Top end of a small sprung strut on a toy car; 400,000 a year. Take the centre of its upper pivot as the datum, with the strut hanging down along −z, in mm.

The pivot is a fixed shoulder screw, 3.6 dia, with 5 mm between the boss it is screwed to and its washer head. The strut swings about 35° round it. It also leans about 5° sideways at rest and rocks by up to 4.5° either way from there, so its tilt on the screw can reach 10°.

Below, the cap closes the strut's ABS tube for good. The tube's upper end is 7.6 dia and stops at z −7; a collar on it, 9.8 across, begins at z −9.9. A steel rod slides inside, and on a hard landing its 3.6 mm head strikes whatever closes the tube. The spring pushes the tube up into the cap with as much as 9.2 N. The strut is in full view, out in the dust.

The sideways tilt shapes the eye. A straight bore would bind on the screw, so it is narrowest in the middle, 3.8 mm, and flares 18° toward both faces. At 3.8 mm wide the eye keeps 0.6 mm to the boss and to the washer when it stands square to the screw, and 0.16 mm at the full 10° of tilt.

Underneath is a socket of 7.68 mm, 2.9 mm deep, which takes the tube's end with 0.04 mm of glue gap all round. Both parts are ABS, so a solvent glue bonds them. The socket's flat floor carries the spring's push and stops the rod's head. Between it and the bore lies 5.1 mm of solid plastic in the middle, and 4.7 mm at the web's faces.

The collar is a hexagon with rounded corners, 10.7 mm across its flats, which leaves 1.5 mm of wall round the socket. A 2.4 mm web joins it to the eye. The mould parts through the eye, and one slide forms the socket.

CAD program (build123d, mm):

```python
"""Strut cap. The strut hangs along -z from the middle of this eye."""

import math
from build123d import *

DRAFT = 1.0
Y = Vector(0, 1, 0)
Z = Vector(0, 0, 1)
EYE_W = 3.8
STRUT_SHOULDER = 3.6
STROKE = 10
CAP_EYE_R = 4.8
COLLAR_R = 5.7
COLLAR_TOP = 5.2
COLLAR_END = 10
GUIDE_TOP = 18
ROD_HEAD_H = 1
CUT, KEEP = Mode.SUBTRACT, Mode.INTERSECT


def polar(radius, degrees):
    return radius * math.cos(math.radians(degrees)), radius * math.sin(math.radians(degrees))


def lean(height, draft=DRAFT):
    return abs(height) * math.tan(math.radians(draft))


def outline(points, inset=0.0):
    """A face on XY through corners (x, y) or (x, y, radius), drawn in by inset."""
    if sum(a[0] * b[1] - a[1] * b[0] for a, b in zip(points, [*points[1:], points[0]])) < 0:
        points = points[::-1]
    corners = []
    for before, here, after in zip([points[-1], *points], points, [*points[1:], points[0]]):
        into, onward = (Vector(*here[:2]) - Vector(*before[:2])).normalized(), (Vector(*after[:2]) - Vector(*here[:2])).normalized()
        place = Vector(*here[:2]) + Z.cross(into + onward) * (inset / (1 + into.dot(onward)))
        radius = max(here[2] - math.copysign(1, into.cross(onward).Z) * inset, 0.3) if len(here) > 2 else 0
        corners.append((place, into, onward, radius))
    runs = []
    for place, into, onward, radius in corners:
        reach = radius * math.tan(math.radians(into.get_angle(onward)) / 2)
        runs.append((place - into * reach, place + onward * reach, into))
    edges = []
    for (start, end, into), (following, _, _) in zip(runs, [*runs[1:], runs[0]]):
        if (end - start).length > 1e-6:
            edges.append(Edge.make_tangent_arc(start, into, end))
        edges.append(Edge.make_line(end, following))
    return Face(Wire(edges))


def pad(points, z0, z1, inset=0.0, draft=DRAFT):
    """A plan outline at z0, extruded with draft to z1."""
    return Solid.make_loft([outline(points, inset).outer_wire().moved(Pos(Z=z0)), outline(points, inset + lean(z1 - z0, draft)).outer_wire().moved(Pos(Z=z1))], ruled=True)


def along_y(points, y0, y1, inset=0.0):
    """An outline (x, z), extruded from y0 to y1."""
    return Solid.extrude(Plane.XZ.offset(-y0) * outline(points, inset), Y * (y1 - y0))


def frame(at, axis):
    return Plane(Vector(at), z_dir=Vector(axis)).location


def turned(points, at=(0, 0, 0), axis=Z):
    """An outline (radius, height), revolved about an axis."""
    return Solid.revolve(Plane.XZ * outline(points), 360, Axis.Z).moved(frame(at, axis))


def peg(at, axis, d, length, draft=0.7):
    """A boss, or the core pin of a hole: d across at its root."""
    return turned([(0, 0), (d / 2, 0), (d / 2 - lean(length, draft), length), (0, length)], at, axis)


def loose_eye(at, radius):
    """An eye across Y, before its bore."""
    return turned([(0, -EYE_W / 2), (2.7, -EYE_W / 2), (radius - 0.1, -1.3, 0.6), (radius, 0), (radius - 0.1, 1.3, 0.6), (2.7, EYE_W / 2), (0, EYE_W / 2)], at, Y)


def waisted_bore(at, shoulder):
    """Narrowest in its middle and flared 18 degrees toward both faces, so that the eye can tilt on its shoulder screw."""
    waist = shoulder / 2 + 0.1
    return turned([(0, -3), (waist + 1, -3), (waist, 0), (waist + 1, 3), (0, 3)], at, Y)


CAP_FLOOR = GUIDE_TOP - ROD_HEAD_H - STROKE

with BuildPart() as cap:
    add(turned([(0, -COLLAR_TOP + 0.8), (COLLAR_R - 1.2, -COLLAR_TOP), (COLLAR_R, -COLLAR_TOP - 0.8), (COLLAR_R, -COLLAR_END + 0.1), (0, -COLLAR_END + 0.1)]))
    add(pad([polar(COLLAR_R + 0.5, 60 * k) for k in range(6)], 0, -COLLAR_END - 1, draft=0), mode=KEEP)
    add(loose_eye((0, 0, 0), CAP_EYE_R))
    add(along_y([(-3.8, -1.5), (3.8, -1.5), (3.6, -COLLAR_TOP - 0.5), (-3.6, -COLLAR_TOP - 0.5)], -1.2, 1.2))
    add(waisted_bore((0, 0, 0), STRUT_SHOULDER), mode=CUT)
    add(peg((0, 0, -COLLAR_END), Z, 7.68, COLLAR_END - CAP_FLOOR, 0), mode=CUT)

result = cap.part
```
